This is the one-litre titrant reservoir of a bench burette. A hand squeezes it to lift the liquid, and it must spring back to suck the surplus home. Heights are from the bench, on the bottle's axis.

- Stand: floor at 5, with a well 70 across; six ribs, 94 across their tips, grip up to 42.
- Valve clip: 13 high, from 213 to 226, seat 29.4 across, snapped on sideways through a 27.5 throat. It has a notch 8.2 wide, reaching 17.4 from the axis, to stop it turning.
- The valve's housing covers radius 19.5 to 62 on the notch's side, from 213 up.
- Cap: GL32 thread, 32 × 4; ceiling at 247, skirt down to 231.5; plug lip 25.4 across and 2.2 deep must seal.
- A dip tube ends on the axis at 14.
- Pressure: 0.06 bar in use, 0.2 bar at worst.
- Dilute acids and alkalis, 5 to 40 °C.
- 5,000 a year.

The wall has to be soft to the hand, springy and proof against acid and alkali, so I use LDPE, extrusion blown, 1.2 mm thick. At 0.2 bar a 95 mm body sees 0.02 × 47.5/1.2 = 0.8 MPa. That diameter holds about 1.2 L to the brim.

The heel is drawn in 1.5 mm and widens to full size at 35 mm. The stand's ribs therefore press on the wall above it, which gives, and not on the stiff corner. The base is pushed up 5 mm as a straight vault, not a dome, so it slides out of the two mould halves.

The neck is 30 mm, with a groove 12.6 mm high between a flat step and a 38 mm bead. The 13 mm clip is pinched there and can't rock. A lug, 8 wide and 2 proud, fills its notch. A blown bore is never true, so the mouth is reamed to 25 mm for the plug lip.

The model, in CadQuery:

```python
"""Bottle."""

import cadquery as cq

FLOOR_Z = 5
BOTTLE_D, BOTTLE_WALL, SHOULDER_Z, STEP_D = 95, 1.2, 143, 35
HEEL_R, PUSH_UP, PUSH_UP_R = 8, 5, 80  # the base is pushed up as a vault that runs the way the halves part, not as a dome
HEEL_IN, HEEL_Z = 1.5, 35  # the stiff heel is drawn in, so that the stand's ribs press only where the wall gives
NECK_D, RIM_Z = 30, 247
KEY_W, KEY_OUT, KEY_R = 8, 2, 1.5  # a lug on the neck keeps the valve's clip from turning
MOUTH_D, MOUTH_H, MOUTH_BORE = 27.2, 3, 25  # plain above the thread, and reamed for the cap's lip
BEAD_D, BEAD_H = 38, 5
THREAD_D = 32
VALVE_Z = 221
BLOCK_H = 16
CLIP_H = 13
CLIP_PINCH = 0.2  # the bottle's flat step and its bead each press on the clip, so that it can't rock
NECK_Z, BEAD_Z = VALVE_Z - BLOCK_H / 2 + CLIP_PINCH, VALVE_Z - BLOCK_H / 2 + CLIP_H - CLIP_PINCH


def bottle_section(top, inset=0):
    """Half of the bottle's outside, cut through its axis, up to top; with an inset, drawn in by it."""
    body, neck, bead, thread, mouth_z = BOTTLE_D / 2, NECK_D / 2, BEAD_D / 2, THREAD_D / 2, RIM_Z - MOUTH_H
    heel, step = (body - HEEL_IN, FLOOR_Z), (STEP_D / 2, NECK_Z)
    # the section starts beyond the axis by the inset, so that the offset brings it back onto the axis
    outline = (
        cq.Workplane("XZ")
        .moveTo(-inset, FLOOR_Z)
        .lineTo(*heel)
        .lineTo(body, HEEL_Z)
        .lineTo(body, SHOULDER_Z)
        .tangentArcPoint(step, relative=False)
        .lineTo(neck, NECK_Z)
        .lineTo(neck, BEAD_Z)
        .lineTo(bead, BEAD_Z)
        .lineTo(bead, BEAD_Z + BEAD_H)
        .lineTo(thread, BEAD_Z + BEAD_H)
        .lineTo(thread, mouth_z - 1)
        .lineTo(MOUTH_D / 2, mouth_z)
        .lineTo(MOUTH_D / 2, top)
        .lineTo(-inset, top)
        .close()
        .val()
    )
    section = cq.Face.makeFromWires(outline)
    for (x, z), radius in ((heel, HEEL_R), (step, 1.6), ((neck, NECK_Z), 0.5), ((neck, BEAD_Z), 0.5),
                           ((bead, BEAD_Z), 1.6), ((bead, BEAD_Z + BEAD_H), 1.6), ((thread, BEAD_Z + BEAD_H), 0.5),
                           ((thread, mouth_z - 1), 1.4), ((MOUTH_D / 2, mouth_z), 0.5)):
        corner = cq.Workplane(obj=section).vertices(cq.selectors.NearestToPointSelector((x, 0, z)))
        section = section.fillet2D(radius, corner.vals())
    wire = section.outerWire()
    return wire.offset2D(-inset)[0] if inset else wire


def bottle_form(top=RIM_Z, inset=0):
    """The bottle as a solid; with an inset, the room in it."""
    form = (
        cq.Workplane("XZ")
        .add(bottle_section(top, inset))
        .toPending()
        .revolve(360, (0, 0, 0), (0, 1, 0))
    )
    # push-up
    vault = (
        cq.Workplane("XZ")
        .center(0, FLOOR_Z + PUSH_UP - PUSH_UP_R)
        .circle(PUSH_UP_R + inset)
        .extrude(BOTTLE_D, both=True)
    )
    form = form.cut(vault)
    form = form.faces("%CYLINDER").faces("<Z").edges().fillet(HEEL_R / 2 - inset)
    # the lug runs from the shoulder into the bead
    lug_l = NECK_D / 2 + KEY_OUT - inset
    lug = (
        cq.Workplane("XY")
        .box(lug_l, KEY_W - 2 * inset, BEAD_Z + BEAD_H / 2 - NECK_Z + KEY_OUT, centered=(False, True, False))
        .edges("|Z")
        .fillet(KEY_R - inset)
        .translate((-lug_l, 0, NECK_Z - KEY_OUT))
    )
    return form.union(lug)


# one even wall: a blown neck comes out thicker inside, which only gives the reamer more to cut
mouth = cq.Workplane("XY", origin=(0, 0, RIM_Z)).circle(MOUTH_BORE / 2).extrude(-2 * MOUTH_H)
bottle = bottle_form().cut(bottle_form(RIM_Z + 2 * BOTTLE_WALL, BOTTLE_WALL)).cut(mouth)

result = bottle
```
